The yoke carries a drone's small camera between two pitch bearings and is itself turned by a roll motor behind. Origin: where both axes cross; x across, y rearward, z up.

- Camera: 12.2 mm to each side. It swings from 90° down to 30° up, and behind the axis reaches 13.6 mm.
- Pitch motor, +x: stator 12.5 mm across from x 15.9 to 18.1, with a ribbon tab 2.9 mm wide at its rear; its 11.4 mm bell lies inboard.
- Idler, -x: bearing 7 x 3 mm from x -13.7 to -16.7.
- Caps, one at each side: from x ±19.5 to ±22.5, with a 12.5 mm spigot that reaches 0.7 mm inward.
- Roll motor: face at y 17, with a 3 mm pilot, a 1.5 mm peg 4 mm above the axis and M1.6 threads at x ±4.
- Stops, 4° past the range: a camera rib near x -14 lies at y 3 to 5, z 8.3 to 9.6 when level. The roll motor's bracket has corners at x ±2.1, z 6.8; roll is ±35°.

Motor torque is at most 6 mN m. 20,000 a year.

The two pitch seats must stay in line on thin arms, so I want metal: aluminium A380, die-cast, with the fits machined afterwards.

Two drums, 15.2 mm across, span x 12.8 to 19.5 on each side and leave 0.6 mm to the camera. A bar 2.5 mm thick joins them at y 14.5, 0.9 mm behind the camera's sweep. Slides core both drums, and milling finishes the seats: 12.55 mm for the stator, with a step that stops it at x 15.9, and 6.988 mm for the idler's bearing. A keyway takes the ribbon tab and keeps the stator from turning.

A disc of 11 mm in the middle of the bar backs the roll motor, with holes for pilot and peg and two countersunk screws. The die leaves 1° of draft on its rear face, both ways from z 0: on that, the motor would sit on a ridge in line with its screws, with 0.1 mm of air at the disc's top and bottom, and could tip by 1°. So the bar's rear face is cast out to y 17.3, and then milled flat at y 17.

The stops are cast on. Looking down, the camera's rib meets a lug in front of the idler drum; looking up, the yoke's side arm. The bar is 8 mm high, so its top edge meets the bracket at about 39° of roll.

The model, in CadQuery:

```python
"""Roll yoke."""

import math
import cadquery as cq

BEARING, BEARING_SEAT = (3, 7, 3), 6.988                    # 683 in an N7 seat
DRUM_D, DRUM_X, CAP_X = 15.2, (12.8, 19.5), 22.5
DRUM_GROOVE = (13.7, 14.3, 0.4)
YOKE_Y, YOKE_H = (14.5, 17), 8                              # the bar's front and rear faces; its height
GIMBAL_MOTOR_D = 12.5
GIMBAL_BELL_H, GIMBAL_BASE, GIMBAL_PILOT = 3.6, 2.2, (3, 1.2)
GIMBAL_SCREW_R, GIMBAL_PEG, GIMBAL_TAB = 4, 1.5, (2.9, 1)   # each rotor has two threads and a peg; the ribbon's tab keys the stator
PITCH_PAD = (12.2, 5.6)
PITCH_RIB, PITCH_LUG = (3, 8.3, 9.6, 14.2), 2.4             # y from, z from, z to, how far out; half height


def tan(degrees):
    return math.tan(math.radians(degrees))


def outline(corners, grow=0.0):
    """A wire from anticlockwise corners (u, v) or (u, v, radius), moved out all round by grow."""
    points = [cq.Vector(c[0], c[1]) for c in corners]
    marks = []
    for k, (p, c) in enumerate(zip(points, corners)):
        a, b = (p - points[k - 1]).normalized(), (points[(k + 1) % len(points)] - p).normalized()
        p = p + cq.Vector(a.y + b.y, -a.x - b.x) * (grow / (1 + a.dot(b)))
        radius = max(c[2] + grow * math.copysign(1, a.cross(b).z), 0.15) if len(c) > 2 else 0
        cut = radius * (b - a).Length / (b + a).Length
        middle = p + (b - a).normalized() * (math.hypot(radius, cut) - radius) if radius else None
        marks.append((p - a * cut, middle, p + b * cut))
    edges = []
    for (start, middle, finish), following in zip(marks, marks[1:] + marks[:1]):
        if middle is not None:
            edges.append(cq.Edge.makeThreePointArc(start, middle, finish))
        edges.append(cq.Edge.makeLine(finish, following[0]))
    return cq.Wire.assembleEdges(edges)


ROTOR_SCREWS = (GIMBAL_SCREW_R, -GIMBAL_SCREW_R)
GIMBAL_SEAT, IDLER_X = GIMBAL_MOTOR_D + 0.05, (DRUM_X[0] + 0.9, DRUM_X[0] + 3.9)        # the idler's bearing
BELL_ROOM, STATOR_X = GIMBAL_MOTOR_D - 0.7, PITCH_PAD[0] + GIMBAL_BELL_H + 0.1          # the pitch motor stops on the step between
CORE_DRAFT, COUNTERSINK = 3, (1.8, 3.1)
FACE_STOCK = 0.3                                            # on the bar's rear face, for milling


def yoke_keyway():
    """The cored slot for the pitch motor's tab and ribbon."""
    width, tab_x = GIMBAL_TAB[0] + 0.08, STATOR_X + GIMBAL_BASE - GIMBAL_TAB[1] - 0.15
    length = 45 - tab_x
    spread = 2 * length * tan(CORE_DRAFT)
    return (
        cq.Workplane("YZ", origin=(tab_x, 7, 0))
        .rect(6, width)
        .workplane(offset=length)
        .rect(6 + spread, width + spread)
        .loft(ruled=True)
    )


def yoke_casting():
    (inner, outer), (front, rear), (start, finish, deep) = DRUM_X, YOKE_Y, DRUM_GROOVE
    plan = [(inner, -11), (outer, -11), (outer, 7.9), (inner + 2.4, 8.6), (inner + 2.4, rear + FACE_STOCK, 3), (-inner - 2.4, rear + FACE_STOCK, 3), (-inner - 2.4, 8.6), (-outer, 7.9),
            (-outer, -11), (-inner, -11), (-inner, front, 1.5), (inner, front, 1.5)]
    r = DRUM_D / 2
    drums = (
        cq.Workplane("XY")
        .polyline([(0, 0), (0, r), (start - 0.1, r), (start, r - deep), (finish, r - deep), (finish + 0.1, r), (outer, r), (outer, 0)])
        .close()
        .revolve(360, (0, 0, 0), (1, 0, 0))
        .mirror("YZ", union=True)
    )
    bar = cq.Workplane("XY").box(2 * (inner + 3), rear, YOKE_H, centered=(True, False, True))
    boss = cq.Workplane("XZ", origin=(0, rear, 0)).circle(5.5).extrude(rear - front + 1)

    # end stop
    x0, x1, y0, y1 = -PITCH_RIB[3] - 0.3, -inner + 1, -PITCH_RIB[2] - 0.3, -5
    stop = (
        cq.Workplane("XY")
        .center((x0 + x1) / 2, (y0 + y1) / 2)
        .rect(x1 - x0, y1 - y0)
        .extrude(PITCH_LUG, taper=3)
        .mirror("XY", union=True)
    )

    # the plan, drafted both ways from the parting plane
    top = outline(plan, -9 * tan(1)).moved(cq.Location((0, 0, 9)))
    envelope = cq.Workplane(obj=cq.Solid.makeLoft([outline(plan), top], True)).mirror("XY", union=True)

    return drums.union(bar).union(boss).union(stop).intersect(envelope).cut(yoke_keyway())


yoke = yoke_casting()
for start, d in ((DRUM_X[0] - 1, BELL_ROOM), (STATOR_X, GIMBAL_SEAT), (-IDLER_X[1], GIMBAL_SEAT), (-IDLER_X[0], BEARING_SEAT), (-DRUM_X[0] + 1, BEARING[1] - 1)):
    bore = cq.Workplane("YZ", origin=(start, 0, 0)).circle(d / 2).extrude(math.copysign(CAP_X, start) - start)
    yoke = yoke.cut(bore)

# the roll motor's holes, from 1 mm in front of the bar
hole, mouth = COUNTERSINK
yoke = (
    yoke.copyWorkplane(cq.Workplane("XZ", origin=(0, YOKE_Y[0] - 1, 0)))
    .pushPoints([(0, 0)])
    .hole(GIMBAL_PILOT[0])
    .pushPoints([(0, GIMBAL_SCREW_R)])
    .hole(GIMBAL_PEG)
    .pushPoints([(x, 0) for x in ROTOR_SCREWS])
    .cskHole(hole, mouth + 2, 90)
)

result = yoke
```
